The steel door of an equipment cabinet has a welded border behind its skin. Please design the upright on the hinge side. The other sides of the border will use the section you pick.

The border fits an opening 686 mm high. Measure heights from the opening's middle, which lies 4 mm above the middle of the door's skin. Two hinges sit at +240 and −240. Each leaf is 75 mm high and lies 23 mm deep over the upright's outer edge face, with M4 countersunk screws 24 mm above and below the hinge's centre, 12.7 mm behind the skin. An M6 earth screw goes in the same face at −298.

The door weighs about 13 kg and is 850 mm wide. Its weight pulls at the upper hinge with 13 × 9.81 × 425 / 480 = 113 N and pushes as much at the lower. The hinge pins stand 6 mm in front of the upright. It is opened for service only. Quantity: 300 a year.

Square steel tube of 25.4 mm gives the 23 mm leaf a broad seat and puts the screws on the middle of the face. The wall is 2.1 mm, S235, which welds readily to the skin and takes powder coating.

The tube is sawn at 45° at both ends, 680 mm on the long side, so that the border's corners close without open tube ends. That leaves 3 mm above and below in the opening. The hinge face is the long side.

An M4 thread would get only three turns in a 2.1 mm wall, so the four hinge holes are 6 mm seats for rivet nuts, and the earth hole is a 9 mm seat for an M6 one. All five are countersunk, so the nuts' heads lie flush and the leaves sit flat. The earth nut's seat must be masked in coating, since powder there would part the door from its earth. The upper hinge's pull acts at its pin and pries the leaf about the rear end of the face's flat, 22.3 mm behind the skin. That makes 113 × 28.3 / 9.6 = 333 N at the screws. With two screws to a hinge, each carries about 167 N of pull, which a steel M4 rivet nut bears with ease.

The part in FreeCAD (millimetres):

```python
"""Hinge stile. It lies along x: +x is up on the door, with 0 at the opening's middle; the hinge face looks to -y and the skin lies on the +z side."""

import math
import FreeCAD as App
import Part
from FreeCAD import Vector

DOOR_EARTH = -298
DOOR_TUBE = 25.4
DOOR_WALL = 2.1
DOOR_FRAME = (844, 680)
HINGE_RISE = 240
HINGE_SCREWS = 24
RIVET_NUTS = {4: (6, 9, 9.5, 5), 6: (9, 12, 12.5, 7.5)}  # hole, head, length as set, length of thread


def span(size):
    return (-size / 2, size / 2)


def rounded_bar(length, width, height, radius):
    bar = Part.makeBox(length, width, height, Vector(-length / 2, -width / 2, -height / 2))
    return bar.makeFillet(radius, [e for e in bar.Edges if e.BoundBox.XLength > length / 2])


def box_tube(length, width, height, wall, mitre):
    """Along x. The length is that of the centre line; a mitre makes the -y side the longer."""
    stock = length + 2 * width
    outside = rounded_bar(stock, width, height, 1.5 * wall)
    inside = rounded_bar(stock, width - 2 * wall, height - 2 * wall, 0.5 * wall)
    slant = width * math.tan(math.radians(mitre))
    outline = Part.makePolygon([
        Vector(-length / 2 - slant, -width, -height),
        Vector(length / 2 + slant, -width, -height),
        Vector(length / 2 - slant, width, -height),
        Vector(-length / 2 + slant, width, -height),
        Vector(-length / 2 - slant, -width, -height),
    ])
    between_mitres = Part.Face(outline).extrude(Vector(0, 0, 2 * height))
    return outside.cut(inside).common(between_mitres)


def nut_seat(at, along, d, wall):
    """For a rivet nut, in a wall that is too thin to tap."""
    hole, sink = RIVET_NUTS[d][:2]
    bore = Part.makeCylinder(hole / 2, 2 * wall, at, along)
    countersink = Part.makeCone(sink / 2, hole / 2 - 0.2, (sink - hole) / 2 + 0.2, at, along)
    return bore.fuse(countersink)


HINGE_HOLES = [rise + step for rise in span(2 * HINGE_RISE) for step in span(2 * HINGE_SCREWS)]
STILE = DOOR_FRAME[1] - DOOR_TUBE
DOOR_EARTH_SEAT = nut_seat(Vector(DOOR_EARTH, -DOOR_TUBE / 2, 0), Vector(0, 1, 0), 6, DOOR_WALL)

result = box_tube(STILE, DOOR_TUBE, DOOR_TUBE, DOOR_WALL, 45)
for x in HINGE_HOLES:
    result = result.cut(nut_seat(Vector(x, -DOOR_TUBE / 2, 0), Vector(0, 1, 0), 4, DOOR_WALL))
result = result.cut(DOOR_EARTH_SEAT)
Part.show(result)
```
